- Back half of a toy's hand controller, with its battery bay; 100,000 a year.
- Datum: x right, y away from the player, z toward the player, 0 at the joint.
- Front half: same rim, 148 mm wide, with a rebate inside it, 1.7 mm deep, that leaves an outer wall of 1.2 mm. Its bosses end at z 0 at (±62, 13), (±38, -27.5), (±63, -8) and (±60, -50), for 2.2 x 8 mm screws from behind.
- Circuit board underside: z -5.1.
- Four AA cells side by side, 14.7 mm apart, up to 14.5 x 50.5 mm, alternating; a reversed cell must not connect. Contacts: 0.3 mm plates, 16.4 mm deep, with 1.2 mm pips and 3 mm tabs to bend over; springs 4.6 mm long when fitted.
- Door: tongues 4 x 1.5 mm at x ±14.7 on the near edge; captive 2.2 x 10.7 mm screw at (0, 29.3), threaded only on its last 4.4 mm.
- Buttons in the far rim at (±47, 36.9), turned 8 degrees, 10.5 mm wide, z -12.5 to -0.6. Ears 13.5 mm wide and 1 mm thick, at z -3.6 to -1, keep them behind the wall; the ears' outer faces lie 3.3 mm inside those points.
- Drops; one side action at most.

ABS is stiff, stands drops and moulds to a clean surface, so the shell is injection moulded in it with a 2.4 mm outer wall and 1.6 mm round the bay.

Four of the largest cells measure 58 mm together; the bay is 59 mm wide. It is 56.7 mm long, for a cell, two plates, a pip and a spring. Its floor stays 2.9 mm from the circuit board.

The contacts slide down behind lips at each end. A pip's tip is 1.5 mm from the wall and the lips reach 2.1 mm, so the flat end of a reversed cell stops 0.6 mm short while the plate lies against the wall. At the plus end of the row the plate carries no spring to keep it there: a slot 1 mm wide behind the lips would let it come 0.8 mm forward, its pip would then stand 0.1 mm beyond them, and a reversed cell could connect. These slots are therefore only 0.5 mm wide at the floor, which keeps the pip at least 0.4 mm short. Slots in the floor let the tabs through, and plus and minus signs are sunk in it under each cell.

Nearly everything opens along z. Only the two windows for the door's tongues lie across, and one slide forms both.

A lip 1.5 mm high enters the front's rebate and lines up the halves. The screws sit in deep wells on 1.6 mm floors, which lets short screws reach the joint. Two loops stand on the far edge.

The model, in CadQuery:

```python
"""Rear shell."""

import math
import cadquery as cq

DRAFT = 1
RIB_DRAFT = 0.6
SLIP = 0.3  # room round a button, a door tongue or a contact's tab
TIP_ROOM = 0.5
DOOR_SCREW_SIZE = (2.2, 10.7)
CAPTIVE_THREAD = 4.4
CASE_WALL, REAR_WALL, REAR_H, CASE_DRAFT = 2, 2.4, 20, 1.5  # depths
LIP_T, LIP_H, LIP_PLAY = 1.2, 1.5, 0.2
CASE = [((0, 37.3), (0, 33)), ((14, 37.3), (13, 33)), ((28, 37.3), (26, 33)), ((41, 37.2), (37, 32)), ((52, 36), (45.5, 29.5)), ((60.5, 31), (51.5, 25)),
        ((66.5, 22.3), (55, 18)), ((70.3, 11), (57, 9)), ((72.8, -2.7), (58.3, -1)), ((74, -17.7), (59.3, -11)), ((74, -32.7), (60, -21)), ((73, -47.7), (60, -30)),
        ((71, -59.3), (59.5, -36)), ((67.3, -66), (58.5, -39)), ((61.2, -69), (56.5, -40)), ((54, -66), (54, -38.5)), ((48.2, -57.7), (51, -34.5)),
        ((42.7, -47.7), (47, -29)), ((37.5, -41), (41.5, -25)), ((30, -37.6), (33, -22.8)), ((16, -37.3), (17, -22.3)), ((0, -37.3), (0, -22.3))]  # rim, and edge of the flat face
CASE_CURVE = [(0, 0), (0.02, 0.25), (0.1, 0.51), (0.28, 0.75), (0.58, 0.92), (1, 1)]  # share of the way from rim to face, share of the height
LOOP_X, LOOP_W, LOOP_Y, LOOP_T, LOOP_DEPTH = 21.7, 17.5, 43.8, 1.5, 11
SHOULDER_AT, SHOULDER_ANGLE = (47, 36.9), 8
SHOULDER_W = 10.5
SHOULDER_Z = (-12.5, -0.6)
SHOULDER_OUT = 1.1
SHOULDER_L = 5.4
SHOULDER_EAR_W, SHOULDER_EAR_Z, SHOULDER_EAR_T = 13.5, (-3.6, -1), 1
CASE_SCREWS, GRIP_SCREWS = [(62, 13), (38, -27.5)], [(63, -8), (60, -50)]
CASE_BOSS_D = 4.6
CASE_PILOT_D = 1.6
CASE_CLEAR_D = 2.5
WELL_D, WELL_BORE, WELL_FLOOR = 7.2, 4.6, 1.6
AA_L = 50.3
AA_PITCH = 14.7
AA_PLACES = [((k - 1.5) * AA_PITCH, (-1) ** k) for k in range(4)]  # x, and the way the plus pole points
CONTACT_T = 0.3
CONTACT_H = 16.4
CONTACT_GAP = 2
PIP_H = 1.2
COIL_FITTED = 4.6
BOX_Y, BOX_WALL, BOX_FLOOR, BOX_Z, DOOR_T = -2.5, 1.6, -9.6, -28.1, 1.8
BOX_W, BOX_L = 4 * AA_PITCH + 0.2, AA_L + 2 * CONTACT_T + PIP_H + COIL_FITTED
BOX_NEAR, BOX_FAR = BOX_Y - BOX_L / 2, BOX_Y + BOX_L / 2
DOOR_FAR, DOOR_LEDGE, DOOR_SCREW, DOOR_SCREW_SUNK = 32.5, 1, (0, 29.3), 0.1
DOOR_NOTCH_X, DOOR_NOTCH_W, DOOR_NOTCH_L, DOOR_NOTCH_DEPTH = 11, 10, 2, 0.9
DOOR_TONGUE_W = 4
DOOR_TONGUE_T = 1.4
LUG_TAB_W = 3
SLOT_W, SLOT_LIP, LIP_FRONT, BRIDGE_LIP_H = 0.5, 1.2, 2.1, 10.5  # in a slot 1 mm wide, a loose plate's pip would pass the lips
SIGN_L, SIGN_W, SIGN_DEPTH, SIGN_Y = 6, 1.2, 0.3, 17


def rise(angle):
    return math.tan(math.radians(angle))


def left_and_right(places):
    return [(side * x, y) for x, y in places for side in (-1, 1)]


def post(place, d, root, tip, draft=RIB_DRAFT):
    """A drafted boss or core pin along z, d across at its tip."""
    high = abs(tip - root)
    return cq.Solid.makeCone(d / 2 + high * rise(draft), d / 2, high, cq.Vector(*place, root), cq.Vector(0, 0, tip - root))


def slab(xs, ys, root, tip, corner=0, draft=RIB_DRAFT):
    """A drafted rib or pocket along z that spans xs and ys at its tip."""
    rims = []
    for z, more in ((root, abs(tip - root) * rise(draft)), (tip, 0)):
        (x0, x1), (y0, y1) = [(min(span) - more, max(span) + more) for span in (xs, ys)]
        points = [cq.Vector(x, y, z) for x, y in ((x0, y0), (x1, y0), (x1, y1), (x0, y1))]
        rim = cq.Wire.makePolygon(points, close=True)
        rims.append(rim.fillet2D(corner + more, rim.Vertices()) if corner else rim)
    return cq.Solid.makeLoft(rims, True)


def across(width, centre=0):
    return centre - width / 2, centre + width / 2


def grown(span, more):
    return span[0] - more, span[1] + more


def case_curve(share=0.0, inset=0.0, z=0.0):
    """A contour of the case, that share of the way from its rim to its flat face, and set in by inset."""
    pairs = [(cq.Vector(*rim), cq.Vector(*face)) for rim, face in CASE]
    pairs += [(cq.Vector(-rim.x, rim.y), cq.Vector(-face.x, face.y)) for rim, face in pairs[-2:0:-1]]
    pairs = pairs[:1] + pairs[:0:-1]
    points, run = [], [0]
    for k, (rim, face) in enumerate(pairs):
        before, after = pairs[k - 1][0], pairs[(k + 1) % len(pairs)][0]
        along = ((after - rim).normalized() + (rim - before).normalized()).normalized()
        points.append(rim + (face - rim) * share + cq.Vector(-along.y, along.x) * inset + cq.Vector(0, 0, z))
        run.append(run[-1] + (after - rim).Length)
    return cq.Wire.assembleEdges([cq.Edge.makeSpline(points, periodic=True, parameters=run)])


def case_body(under=0.0):
    """The rear half as a solid, or the room that lies so far under its skin."""
    base = -LIP_H if under else 0
    high = REAR_H - under - base
    contours = [case_curve(share, (under + part * high * rise(CASE_DRAFT)) * (1 - share) + under * share / 4, -(base + part * high)) for share, part in CASE_CURVE]
    return cq.Solid.makeLoft(contours)


SHOULDERS = [cq.Location(cq.Vector(side * SHOULDER_AT[0], SHOULDER_AT[1], 0), cq.Vector(0, 0, 1), -side * SHOULDER_ANGLE) for side in (-1, 1)]  # +y points out of the rim
DOOR_Z = BOX_Z + DOOR_T
SHELL_SCREWS = left_and_right(CASE_SCREWS + GRIP_SCREWS)


def shoulder_notches():
    """The opening of each shoulder button, and the recess behind it for the button's ears."""
    notch = slab(across(SHOULDER_W + 2 * SLIP), (-SHOULDER_L, 2), LIP_H + 1, SHOULDER_Z[0] - SLIP, 0, DRAFT)
    recess = slab(across(SHOULDER_EAR_W + 2 * SLIP), (-SHOULDER_L - 1, SHOULDER_OUT - SHOULDER_L + SHOULDER_EAR_T + SLIP), LIP_H + 1, SHOULDER_EAR_Z[0] - SLIP)
    return [tool.moved(place) for place in SHOULDERS for tool in (notch, recess)]


def tongue_windows(more=0.0, reach=BOX_WALL + 1):
    wall = cq.Location(cq.Plane(origin=(0, BOX_NEAR, 0), xDir=(1, 0, 0), normal=(0, -1, 0)))
    return [slab(across(DOOR_TONGUE_W + 2 * SLIP, x), (DOOR_Z, DOOR_Z + DOOR_TONGUE_T + SLIP), reach, -more, 0, DRAFT).moved(wall) for x in (-AA_PITCH, AA_PITCH)]


def contact_guides():
    """The lips behind which the contacts slide down the bay's end walls. They stand out beyond the pips, even where a plate has come forward in its slot, so that the flat end of a reversed cell makes no contact."""
    ribs, stem = [], CONTACT_GAP - 0.5
    for wall, way, bridges in ((BOX_NEAR, 1, (-1, 1)), (BOX_FAR, -1, (0,))):
        for k in range(-2, 3):
            x, top = k * AA_PITCH, BOX_FLOOR - (BRIDGE_LIP_H if k in bridges else CONTACT_H)
            ribs.append(slab(across(stem, x), (wall - way * 0.5, wall + way * (SLOT_W + 0.5)), BOX_FLOOR + 0.5, top, 0, 0.5))
            ribs.append(slab(across(stem + 2 * SLOT_LIP, x), (wall + way * (SLOT_W + 0.15), wall + way * LIP_FRONT), BOX_FLOOR + 0.5, top, 0, 0.5))
    return ribs


def polarity_marks():
    """A plus and a minus under each cell."""
    return (
        cq.Workplane("XY", origin=(0, 0, BOX_FLOOR))
        .pushPoints([(x, y) for x, _ in AA_PLACES for y in across(2 * SIGN_Y, BOX_Y)])
        .rect(SIGN_L, SIGN_W)
        .extrude(SIGN_DEPTH)
        .pushPoints([(x, BOX_Y + plus * SIGN_Y) for x, plus in AA_PLACES])
        .rect(SIGN_W, SIGN_L)
        .extrude(SIGN_DEPTH)
    )


inside = BOX_FLOOR + BOX_WALL
room = (
    cq.Workplane(obj=case_body(REAR_WALL))
    .union(slab(across(BOX_W), (BOX_FAR, DOOR_FAR - 0.6), inside, DOOR_Z + BOX_WALL + 0.6))
    .cut(slab(across(BOX_W + 2 * BOX_WALL), grown((BOX_NEAR, BOX_FAR), BOX_WALL), BOX_Z, inside, 2))
)
bay = cq.Workplane(obj=slab(across(BOX_W), (BOX_NEAR, BOX_FAR), BOX_Z - 1, BOX_FLOOR, 0, 0.5))
for rib in contact_guides():
    bay = bay.cut(rib)

shell = (
    cq.Workplane(obj=case_body())
    .union(cq.Solid.extrudeLinear(case_curve(0, LIP_T + LIP_PLAY), [], cq.Vector(0, 0, LIP_H)))
    .union(slab(across(BOX_W + 2 * (DOOR_LEDGE + 1.2)), (BOX_NEAR - BOX_WALL - 0.3, DOOR_FAR + 1.2), BOX_FLOOR, BOX_Z, 2, DRAFT))
)
# the two loops on the top edge
for x in (-LOOP_X, LOOP_X):
    loop = cq.Workplane(obj=slab(across(LOOP_W, x), (CASE[0][0][1] - CASE_WALL - 2, LOOP_Y), 0, -LOOP_DEPTH, 1.8))
    shell = shell.union(loop.cut(slab(across(LOOP_W - 2 * LOOP_T, x), (0, LOOP_Y - LOOP_T), -LOOP_DEPTH - 1, 0.1, 0.6)))
shell = shell.cut(room)
for notch in shoulder_notches():
    shell = shell.cut(notch)

# battery bay, the seat of its door with a notch for a nail, and the slots for the contacts' tabs
tip = BOX_Z + DOOR_SCREW_SUNK + DOOR_SCREW_SIZE[1]
shell = (
    shell.union(post(DOOR_SCREW, CASE_BOSS_D + 1.5, DOOR_Z + 0.5, tip + TIP_ROOM + 1))
    .cut(post(DOOR_SCREW, CASE_CLEAR_D, DOOR_Z - 1, tip - CAPTIVE_THREAD))
    .cut(post(DOOR_SCREW, CASE_PILOT_D, DOOR_Z, tip + TIP_ROOM))
    .cut(bay)
    .cut(polarity_marks())
    .cut(slab(across(DOOR_NOTCH_W, DOOR_NOTCH_X), across(2 * DOOR_NOTCH_L, DOOR_FAR), BOX_Z - 1, DOOR_Z + DOOR_NOTCH_DEPTH, 0, 3))
    .cut(slab(across(BOX_W + 2 * DOOR_LEDGE), (BOX_NEAR, DOOR_FAR), BOX_Z - 1, DOOR_Z, 1, 3))
)
for window in tongue_windows(0.5):
    shell = shell.cut(window)
for x, _ in AA_PLACES:
    for ys in ((BOX_NEAR, BOX_NEAR + SLOT_W + 0.1), (BOX_FAR - SLOT_W - 0.1, BOX_FAR)):
        shell = shell.cut(slab(across(LUG_TAB_W + 2 * SLIP, x), ys, BOX_FLOOR - 0.5, inside + 0.5, 0, 0))

# screw wells
under_skin = case_body(CASE_WALL / 2)
for place in SHELL_SCREWS:
    shell = shell.union(cq.Workplane(obj=post(place, WELL_D, -REAR_H, 0)).intersect(under_skin))
for place in SHELL_SCREWS:
    shell = shell.cut(post(place, WELL_BORE, -REAR_H - 1, -WELL_FLOOR))
    shell = shell.cut(post(place, CASE_CLEAR_D, -WELL_FLOOR - 1, 1))

result = shell
```
